Between the hull of a small underwater vehicle and each of its two level side thrusters sits this part, 300 a year, in fresh and sea water. From a datum on the hull's upright side, the duct (82 mm outside, 70 mm long) has its axis 44 mm out and level with the datum, with M3 inserts facing the hull 26 mm to either side; the hull has M4 inserts 43 mm to either side, pockets 6.5 mm wide and 3.5 mm deep opposite the duct's inserts, and from 7 mm below the datum it slopes inward at 37° to the upright. The joint passes on 9 N of thrust along the duct and a pupil's 100 N push down on the duct's outer rim, 85 mm from the hull.

A shallow cradle with a bent back suits sintered PA12, which leaves only fine steps in the curve.

The duct comes within 3 mm of the hull, so that is the thickness at the middle; towards the upper edge the part grows to 8 mm, and towards the lower one, where its back follows the slope, to almost 18 mm. Screws for the duct go in from behind before the part meets the hull, and their heads disappear into the hull's pockets. Clamped tight, these screws hold the duct against the 9 N of thrust. The cradle is 70.6 mm long, which leaves 0.3 mm at each end of the duct; the screws have only 0.2 mm of play in their holes, so the cradle's ends are no more than a backstop. Beyond them, each end has room for an M4 screw, which gives 98 mm overall. The height is 40 mm, and the lower back follows the hull's slope with a little play.

The push makes 100 x 85 = 8,500 N mm. The flat back reaches only 7 mm below the screws before the slope takes over, so the pull on the hull's two inserts depends on where the back bears. If it tips about that bend, they share 8,500 / 7 = 1,210 N, about 610 N each; if the lower edge bears on the slope, it is about 155 N each. I would test it on the first set.

The part in build123d (millimetres):

```python
"""Side mount. A cradle whose back lies on the hull at z = 0 and follows its slope below the knuckle, where the hull's upright side ends. Drawn lying on its back: the origin is the datum on the hull, y points up and z away from the hull"""

from build123d import *

OUTLINE = (97, 81, 146)
BOTTOM = (97, 52, 120)  # the sides and corners slope in to it
HALF_L, HALF_W = OUTLINE[:2]
KEEL_H = 25
KNUCKLE = 63
CLEAR3, CLEAR4 = 3.4, 4.5
SIDE_Y = 125
SIDE_Z = 70
DUCT_R = 41
SIDE_DUCT_L = 70
SIDE_INSERT_X = 26
MOUNT_L = 98
MOUNT_H = 40
MOUNT_T = 8
MOUNT_R = 14
MOUNT_PLAY = 0.2
MOUNT_SCREW_X = 43

knuckle, slope = KNUCKLE - SIDE_Z - MOUNT_PLAY, (HALF_W - BOTTOM[1]) / (KNUCKLE - KEEL_H)
with BuildPart() as mount:
    with BuildSketch(Plane.YZ):
        Polygon((MOUNT_H / 2, 0), (MOUNT_H / 2, MOUNT_T), (-MOUNT_H / 2, MOUNT_T), (-MOUNT_H / 2, -slope * (MOUNT_H / 2 + knuckle)), (knuckle, 0), align=None)
    extrude(amount=MOUNT_L / 2, both=True)
    with BuildSketch():
        RectangleRounded(MOUNT_L, MOUNT_H, MOUNT_R)
    extrude(amount=MOUNT_H, both=True, mode=Mode.INTERSECT)
    with Locations((0, 0, SIDE_Y - HALF_W)):
        Cylinder(DUCT_R, SIDE_DUCT_L + 0.6, rotation=(0, 90, 90), mode=Mode.SUBTRACT)
    with GridLocations(2 * SIDE_INSERT_X, 0, 2, 1):
        Hole(CLEAR3 / 2)
    with GridLocations(2 * MOUNT_SCREW_X, 0, 2, 1):
        Hole(CLEAR4 / 2)

result = mount.part
```
